Background: in a servo motor fed from a 325 V link, each stator slot needs a lining between copper coils and earthed iron.

What it has to suit, measured from the motor's axis along the slot's centreline:
- Slot flanks 20 degrees either side of the centreline, each 2.7 mm from its tooth's middle.
- Slot floor at 23 mm, corners of 1.2 mm radius.
- Mouth 2.4 mm wide; behind it, from 15.6 mm, the backs of the tooth tips slope outward at 70 degrees to the centreline.
- Iron 37.45 mm long. Insulators at its ends continue the slot's shape, reach 1.7 mm into it and stop the lining with ledges 40.05 mm apart.
- A winding needle 1 mm thick works through the mouth; a closing wedge slides in afterwards.
- At least 3 mm of creepage round the ends.
- 54,000 a year.

The slot has one section from end to end, so the liner can be a folded channel of PET film, faced with aramid paper on both sides and simply cut to length. It is 0.35 mm thick and lies 0.05 mm off the iron, which leaves most of the slot to copper.

The channel covers the floor, both flanks and the backs of the tooth tips. Its two lips stop 1.4 mm apart: the 1 mm needle passes between them without touching iron, and the wedge later finds a seat behind them.

At 39.95 mm it fits between the ledges with 0.05 mm to spare at each end. It runs 1.25 mm past the iron, inside insulators that reach 1.7 mm the other way. The path round its end is then 0.35 + 1.25 + 1.7 = 3.3 mm. The folds at the tooth tips have a 0.3 mm inside radius.

The part in CadQuery (millimetres):

```python
"""Slot liner. A folded channel on the floor, flanks and tooth tips of a slot; built about the motor's axis."""

import math
import cadquery as cq

SHEET_T, SHEETS, END_SHEETS = 0.35, 97, 5  # the end sheets have wider slots, for the insulators' skirts
IRON_L = (SHEETS + 2 * END_SHEETS) * SHEET_T
SLOTS, STATOR_BORE, TOOTH_W = 9, 29, 5.4
SLOT_MOUTH, SLOT_NECK, TIP_ANGLE, SLOT_FLOOR, SLOT_R = 2.4, 15.6, 70, 23, 1.2
HALF_PITCH = 180 / SLOTS
LINER_T, LINER_MOUTH, LINER_R, SLOT_PLAY = 0.35, 1.4, 0.3, 0.05  # the liner's lips pass the winding needle
LINED = SLOT_PLAY + LINER_T
INSULATOR_T = 1.8
LEDGE_T = 0.5
WOUND_L = IRON_L + 2 * INSULATOR_T
LINER_L = WOUND_L - 2 * (LEDGE_T + SLOT_PLAY)
COIL_IN = 17


def tan(degrees):
    return math.tan(math.radians(degrees))


def slot_side(along, inset=0):
    """Half the width of a stator slot at this distance from the axis."""
    return along * tan(HALF_PITCH) - (TOOTH_W / 2 + inset) / math.cos(math.radians(HALF_PITCH))


def mirrored(half):
    """An outline that is symmetric about x, from its upper half."""
    return [*[(u, -v) for u, v in half], *half[::-1]]


def slot_half(inset=0, mouth=SLOT_MOUTH):
    """Mouth, back of the tooth's tip, flank and floor of a slot along x, drawn in by inset."""
    back = lambda v: SLOT_NECK + inset / math.sin(math.radians(TIP_ANGLE)) + (v - SLOT_MOUTH / 2) / tan(TIP_ANGLE)
    root, floor = back(slot_side(0, inset)) / (1 - tan(HALF_PITCH) / tan(TIP_ANGLE)), SLOT_FLOOR - inset
    return [(STATOR_BORE / 2 - 1, mouth / 2), (back(mouth / 2), mouth / 2), (root, slot_side(root, inset)), (floor, slot_side(floor, inset))]


def liner_side(inset):
    """The rounded slot, drawn in by inset, over the liner's length."""
    outline = mirrored(slot_half(inset, LINER_MOUTH / 2)[1:])
    side = (
        cq.Sketch()
        .polygon([*outline, outline[0]])
        .vertices(">>X[1]")
        .fillet(LINER_R + LINED - inset)
        .reset()
        .vertices(">X")
        .fillet(SLOT_R - inset)
        .reset()
    )
    return cq.Workplane("XY").placeSketch(side).extrude(LINER_L)


mouth = cq.Workplane("XY").box(2 * COIL_IN, LINER_MOUTH, LINER_L, centered=(True, True, False))
liner = liner_side(SLOT_PLAY).cut(liner_side(LINED)).cut(mouth)

result = liner
```
